- One sheet of a servo motor's stator core; the finished stack is 52.5 mm long.
- It carries the field of an eight-pole rotor, 32.2 mm across, at 200 Hz when the motor runs at its rated 3000 rpm.
- All positions are from the motor's axis.
- Twelve coils, each of 54 turns of wire 0.63 mm over the enamel, wound on the teeth by machine. Each coil side needs 22.5 mm² plus 0.2 mm of film round it.
- M3 tie screws pass at (±13.5, ±25.5). Steel posts, 5.2 mm across, are welded on the end sheets there.
- The resin casing outside has flat sides at ±30 mm and corner hollows of 6 mm radius centred at (±24, ±24). Leave it at least 1 mm everywhere.
- Winding up to 130 °C.
- 2,100,000 sheets a year.

The coils need more copper than a needle can lay through narrow slot mouths, so the ring has to open. The yoke is lanced behind each slot, and eleven hinges 0.5 mm wide keep the teeth in a chain. The twelfth joint has a small key and a notch for the closing weld. A progressive die lances the joints and pushes them back flat, so almost no gap remains for the field.

The sheet is 0.5 mm M400-50A; at 200 Hz that keeps iron loss modest without the price of thinner steel. Teeth are 4 mm wide and the yoke is 2.8 mm behind the slots at the flat sides. A 33 mm bore leaves 0.4 mm to the rotor, and slot mouths are 1.8 mm.

The 57.6 mm rim leaves 1.2 mm of resin at the sides. It is hollowed at the corners, behind the middle of a tooth, where the yoke carries least flux. Ears of 2.7 mm radius give each post a full seat round a 3.4 mm hole.

CAD program (CadQuery, mm):

```python
"""Lamination. Twelve teeth in a chain, on thin hinges: the stack is opened out for winding, then closed on a mandrel and welded along its seam."""

import math
import cadquery as cq

WAIST = 18  # half the width of a face between two corner reliefs
RELIEF_R = 6
TIE_HOLES = [(sx * 13.5, sy * 25.5) for sx, sy in ((1, 1), (-1, 1), (-1, -1), (1, -1))]
M3_CLEAR = 3.4
TEETH = 12
CORE_D = 57.6
BORE_D = 33
SHEET = 0.5
TOOTH_W, TOOTH_ROOT, TOOTH_NECK, TIP_T, SLOT_MOUTH = 4, 25.1, 17.4, 0.6, 1.8
EAR_R, RESIN_SKIN = 2.7, 1.4
HINGE_HOLE, HINGE_WEB, EAR_HINGE_ANGLE, LANCE_W = 0.6, 0.5, 188, 0.02
SEAM_ANGLE, SEAM_KEY, WELD_NOTCH = 270, 0.5, 2.2


def polar(radius, angle):
    return radius * math.cos(math.radians(angle)), radius * math.sin(math.radians(angle))


def turned(point, angle):
    return polar(math.hypot(*point), math.degrees(math.atan2(point[1], point[0])) + angle)


def slot_corners():
    """One slot, about +x: from the bore up the flank of the tooth below it to the yoke's corner."""
    half = 180 / TEETH
    mouth = [(math.sqrt(r ** 2 - (SLOT_MOUTH / 2) ** 2), -SLOT_MOUTH / 2) for r in (BORE_D / 2 - 1, BORE_D / 2 + TIP_T)]
    flank = [turned((x, TOOTH_W / 2), -half) for x in (TOOTH_NECK, TOOTH_ROOT)]
    lower = mouth + flank
    return lower + [(TOOTH_ROOT / math.cos(math.radians(half)), 0)] + [(x, -y) for x, y in reversed(lower)]


def ear_places():
    """At each tie screw, with x toward the axis."""
    return [cq.Location(cq.Vector(x, y, 0), cq.Vector(0, 0, 1), math.degrees(math.atan2(-y, -x))) for x, y in TIE_HOLES]


def core():
    """The core's rim: round, hollowed under the corner reliefs, with an ear round each tie screw."""
    inward = cq.Location(cq.Vector(EAR_R, 0, 0))
    ears = (
        cq.Workplane("XY")
        .pushPoints([place * inward for place in ear_places()])
        .slot2D(4 * EAR_R, 2 * EAR_R)
        .extrude(SHEET)
    )
    return (
        cq.Workplane("XY")
        .circle(CORE_D / 2)
        .extrude(SHEET)
        .union(ears)
        .rarray(2 * (WAIST + RELIEF_R), 2 * (WAIST + RELIEF_R), 2, 2)
        .circle(RELIEF_R + RESIN_SKIN)
        .cutThruAll()
    )


def yoke_joints():
    """The cut through the yoke behind each slot, from its apex to the hole behind a hinge; at an ear it runs aside, and the keyed seam runs to the weld's notch."""
    apex, behind = slot_corners()[4], HINGE_WEB + HINGE_HOLE / 2
    x, y = (WAIST + RELIEF_R + side for side in polar(RELIEF_R + RESIN_SKIN + behind, EAR_HINGE_ANGLE))
    holes = {60: (x, y), 120: (-x, y), 240: (-x, -y), 300: (x, -y)}
    hinges = [[turned(apex, a), holes.get(a, polar(CORE_D / 2 - behind, a))] for a in range(0, 360, 360 // TEETH) if a != SEAM_ANGLE]
    notch = (CORE_D - WELD_NOTCH) / 2
    seam = [turned(point, SEAM_ANGLE) for point in (apex, ((apex[0] + notch) / 2, SEAM_KEY), (notch, 0))]
    return hinges, seam


def whole_sheet():
    sheet = core().cut(cq.Workplane("XY").circle(BORE_D / 2).extrude(SHEET))
    slot = cq.Workplane("XY").polyline(slot_corners()).close().extrude(SHEET)
    for i in range(TEETH):
        sheet = sheet.cut(slot.rotate((0, 0, 0), (0, 0, 1), i * 360 / TEETH))
    return sheet.pushPoints(TIE_HOLES).circle(M3_CLEAR / 2).cutThruAll()


hinges, seam = yoke_joints()
sheet = (
    whole_sheet()
    .pushPoints([hole for _, hole in hinges])
    .circle(HINGE_HOLE / 2)
    .cutThruAll()
    .pushPoints([polar(CORE_D / 2, SEAM_ANGLE)])
    .circle(WELD_NOTCH / 2)
    .cutThruAll()
)
for start, end in (*hinges, seam[:2], seam[1:]):
    way = cq.Vector(*end) - cq.Vector(*start)
    middle = cq.Vector(*start) + way * 0.5
    lance = cq.Location(middle, cq.Vector(0, 0, 1), math.degrees(math.atan2(way.y, way.x)))
    sheet = sheet.pushPoints([lance]).rect(way.Length + 4 * LANCE_W, LANCE_W).cutThruAll()

result = sheet
```
